One grease nipple on a linear axis has to feed both runner blocks of the guide. This part, under the carrier, splits the flow. Datum: x from the carriage's middle, y from the centre plane, z from the carrier's underside.
- The blocks' facing ends lie at x = -15 and x = 19. On assembly they are pushed against this part, which sets their gap.
- Each has a 2.5 mm grease port at y = 0, z = -4.5.
- Grease arrives through a 2.5 mm hole in the carrier's underside at (15, -11.3).
- Two M3 threads in the underside at (±8, -13.5).
- O-rings 3 x 1 at all three joints.
- The rail's top passes at z = -9; side walls stand at y = ±20.
- Hand grease gun; the carriage moves at 200 mm/s.
- 300 a year.

The part is spacer and pipe at once, so its 34 mm length is milled at both ends and the ways are drilled inside. Sawn 6061 flat bar gives the rest: 25 wide and 8 high, which leaves 1 mm above the rail.

One 2.5 mm gallery runs straight from port to port at y = 0. The inlet comes down at y = -11.3, so a 2 mm cross way, drilled from the front face, joins the two. Its mouth is threaded M3 for a short set screw as a plug. That is cheaper than an angled hole and can be opened for cleaning.

Each joint has an O-ring seat 5 mm across and 0.8 deep, which squeezes the 1 mm cord by 20%. The body reaches forward to y = -17 to take in the two screw holes, beside the inlet, and back only to y = 8, enough to surround the gallery's seals.

CAD program (CadQuery, mm):

```python
"""Grease manifold. x and y are the brief's, but z starts 32 below the carrier's underside."""

import cadquery as cq

PITCH = {3: 0.5, 4: 0.7, 5: 0.8, 6: 1}  # ISO 261 coarse threads
CLEARANCE = {3: 3.4, 4: 4.5, 5: 5.5}  # ISO 273 medium
SEAT_Z = 8
RUNNER_L = 58
RUNNER_H = 24
RUNNER_XS, RUNNER_PORT_H = (-44, 48), 19.5  # from the middle of the carriage; height of the grease port in each block's end
NIPPLE_X = 15
CARRIER_BOTTOM = SEAT_Z + RUNNER_H
GREASE_D, GREASE_RISER_D, GUIDE_RISER_Y, PLUG_L = 2, 2.5, -11.3, 2.5
MANIFOLD_START, MANIFOLD_END = RUNNER_XS[0] + RUNNER_L / 2, RUNNER_XS[1] - RUNNER_L / 2
MANIFOLD_L, MANIFOLD_W, MANIFOLD_H, MANIFOLD_FRONT = MANIFOLD_END - MANIFOLD_START, 25, 8, -17
MANIFOLD_SCREW_X = 8
MANIFOLD_SCREW_Y = -13.5
GALLERY_Z = SEAT_Z + RUNNER_PORT_H
O_RING_SEAT_D = 5
O_RING_SEAT_L = 0.8
SIDES = (-1, 1)
MANIFOLD_SPOTS = [(e * MANIFOLD_SCREW_X, MANIFOLD_SCREW_Y) for e in SIDES]
UP = "XY"
FRONT = "XZ"
DRIVE = "ZY"
FAR = "YZ"
MANIFOLD_PORTS = [((NIPPLE_X, GUIDE_RISER_Y, CARRIER_BOTTOM), UP), ((MANIFOLD_START, 0, GALLERY_Z), DRIVE), ((MANIFOLD_END, 0, GALLERY_Z), FAR)]


def bore(point, facing, d, depth):
    """The cutter for a flat-bottomed hole down from point, in a face that looks along facing."""
    return cq.Workplane(facing, origin=point).circle(d / 2).extrude(-depth)


def core_depth(d, thread_l):
    """How deep a blind tapped hole is drilled."""
    return thread_l + 3 * PITCH[d]


def tapped_hole(point, facing, d, thread_l):
    return bore(point, facing, d, thread_l).union(bore(point, facing, d - PITCH[d], core_depth(d, thread_l)))


manifold = cq.Workplane("XY", origin=(MANIFOLD_START, MANIFOLD_FRONT, CARRIER_BOTTOM - MANIFOLD_H)).box(
    MANIFOLD_L, MANIFOLD_W, MANIFOLD_H, centered=False
)
for port in MANIFOLD_PORTS:
    manifold = manifold.cut(bore(*port, O_RING_SEAT_D, O_RING_SEAT_L))
manifold = manifold.cut(bore(*MANIFOLD_PORTS[0], GREASE_RISER_D, CARRIER_BOTTOM - GALLERY_Z))  # inlet
manifold = manifold.cut(bore(*MANIFOLD_PORTS[1], GREASE_RISER_D, MANIFOLD_L))  # gallery from block to block

plug = (NIPPLE_X, MANIFOLD_FRONT, GALLERY_Z)  # plugged way between them
manifold = manifold.cut(tapped_hole(plug, FRONT, 3, PLUG_L + 1))
manifold = manifold.cut(bore(plug, FRONT, GREASE_D, GREASE_D - MANIFOLD_FRONT))

for x, y in MANIFOLD_SPOTS:
    manifold = manifold.cut(bore((x, y, CARRIER_BOTTOM), UP, CLEARANCE[3], MANIFOLD_H))

result = manifold
```
